Either side of a camera head's housing needs a removable closure that carries the tilt shaft's bearing and keeps out hosed water. From the housing's middle, the wall's machined face is 39.7 mm out, 54.4 mm across and 2.7 mm thick, with a 37.02 mm bore and three M3 through threads on a 45 mm circle. A 6804 bearing (20 × 32 × 7 mm), pressed on the 20 mm shaft, lies from 28 to 35 mm and needs 0.1 mm of end play; a 20 × 30 × 5 mm lip seal goes outside it, and a pod turns past at 45 mm. The worm drive's slip torque loads the bearing with up to 330 N, and 80 are needed a year.

Spigot, bearing seat and seal seat must share one axis, so I turn them in one chucking, from 6061 bar.

The 37 mm spigot reaches 11.7 mm into the housing and puts the bearing where the shaft wants it. The seat is 32.01 mm across, a sliding fit, because the bearing is tight on the shaft. Its depth of 7.1 mm gives the 0.1 mm of play. A 27 mm throat behind it stops the outer ring and stays clear of the shaft. The seal is pressed in from outside.

The joint to the wall needs its own seal. A groove 2 mm wide and 1.15 mm deep lies within the wall's thickness and squeezes a 1.5 mm O-ring by 23 %, while the metal faces still meet. The three screw threads pierce the wall outside this ring, so the ring alone would let water in along them. The screws are therefore set with a thread locker that hand tools undo, and the flange's inner face gets anaerobic sealant.

The flange is 54 mm across and 4.3 mm thick, ending at 44 mm, so the pod clears it by 1 mm. For the same reason the three screws are countersunk.

The model, in build123d:

```python
"""Bearing cap. The spigot's inner end lies on z = 0, 28 mm from the housing's middle; +Z points outward."""

import math
from functools import cache
from build123d import *

def ring(circle, count, start=0):
    """Places spaced evenly on a bolt circle."""
    turns = [math.radians(start + 360 * k / count) for k in range(count)]
    return [(circle / 2 * math.cos(t), circle / 2 * math.sin(t)) for t in turns]


CLEAR = {3: 3.4, 4: 4.5, 5: 5.5, 6: 6.6, 8: 9, 10: 11}  # ISO 273 medium
SINK = {3: 6.8, 4: 9, 5: 11.2, 6: 13.5}  # countersinks for ISO 10642
CLIP_SLOT = 1.1  # DIN 471 groove for a ring 1 thick
LEAD_IN = 0.5  # chamfer on seats, spigots and shaft ends
SLIP = 0.02  # clearance of a hub that slides on, or a dowel in its second part
B6804 = (20, 32, 7)
TILT_SEAL = (20, 30, 5)
HOLLOW_D = 20
CAP_L = 16
CAP_FLANGE = (54, 4.3)
CAP_SPIGOT = 37
CAP_THROAT = 27
CAP_SCREWS = ring(45, 3)
TILT_END_PLAY = 0.2
O_RING_GROOVE = (22.3, 2)
RING_DEEP, RING_WIDE = (O_RING_GROOVE[0] - HOLLOW_D) / 2, O_RING_GROOVE[1]
TOP = (Align.CENTER, Align.CENTER, Align.MAX)


def level(z):
    """A face that looks up."""
    return Plane.XY.offset(z)


def chamfered(profile):
    """Corners (diameter, z) or (diameter, z, chamfer) as points (radius, z)."""
    corners, points = [Vector(c[0] / 2, c[1]) for c in profile], []
    for k, (c, p) in enumerate(zip(profile, corners)):
        near = (corners[k - 1], corners[(k + 1) % len(corners)])
        points += [p + (q - p).normalized() * c[2] for q in near] if len(c) > 2 else [p]
    return [(p.X, p.Y) for p in points]


def turned(profile):
    """The half section of a round piece, to revolve about Z."""
    with BuildSketch(Plane.XZ) as sketch:
        Polygon(*chamfered(profile), align=None)
    return sketch.sketch


def holes(plane, points, d, depth):
    with Locations(plane), Locations(*points):
        Cylinder(d / 2, depth, align=TOP, mode=Mode.SUBTRACT)


def mouths(plane, points, d, outer):
    with Locations(plane), Locations(*points):
        Cone(d / 2, outer / 2, (outer - d) / 2, align=TOP, mode=Mode.SUBTRACT)


def sunk(plane, points, m, depth):
    """Countersunk clearance holes."""
    holes(plane, points, CLEAR[m], depth)
    mouths(plane, points, CLEAR[m], SINK[m])


def clip_groove(d, groove, start, width=CLIP_SLOT):
    return [(d, start), (groove, start), (groove, start + width), (d, start + width)]


CAP_SEAT = (B6804[1] + SLIP / 2, B6804[2] + TILT_END_PLAY / 2)
CAP_GROOVE_D, CAP_GROOVE_FROM = CAP_SPIGOT - 2 * RING_DEEP, CAP_L - CAP_FLANGE[1] - LEAD_IN - RING_WIDE
BEARING_CAP = [(CAP_SEAT[0], 0, LEAD_IN), (CAP_SPIGOT, 0, LEAD_IN), *clip_groove(CAP_SPIGOT, CAP_GROOVE_D, CAP_GROOVE_FROM, RING_WIDE),
               (CAP_SPIGOT, CAP_L - CAP_FLANGE[1]), (CAP_FLANGE[0], CAP_L - CAP_FLANGE[1]), (CAP_FLANGE[0], CAP_L, 0.3), (TILT_SEAL[1], CAP_L, LEAD_IN),
               (TILT_SEAL[1], CAP_L - TILT_SEAL[2]), (CAP_THROAT, CAP_L - TILT_SEAL[2]), (CAP_THROAT, CAP_SEAT[1]), CAP_SEAT]


@cache
def make_bearing_cap():
    with BuildPart() as cap:
        revolve(turned(BEARING_CAP), Axis.Z)
        sunk(level(CAP_L), CAP_SCREWS, 3, CAP_FLANGE[1])
    return cap.part


result = make_bearing_cap()
```
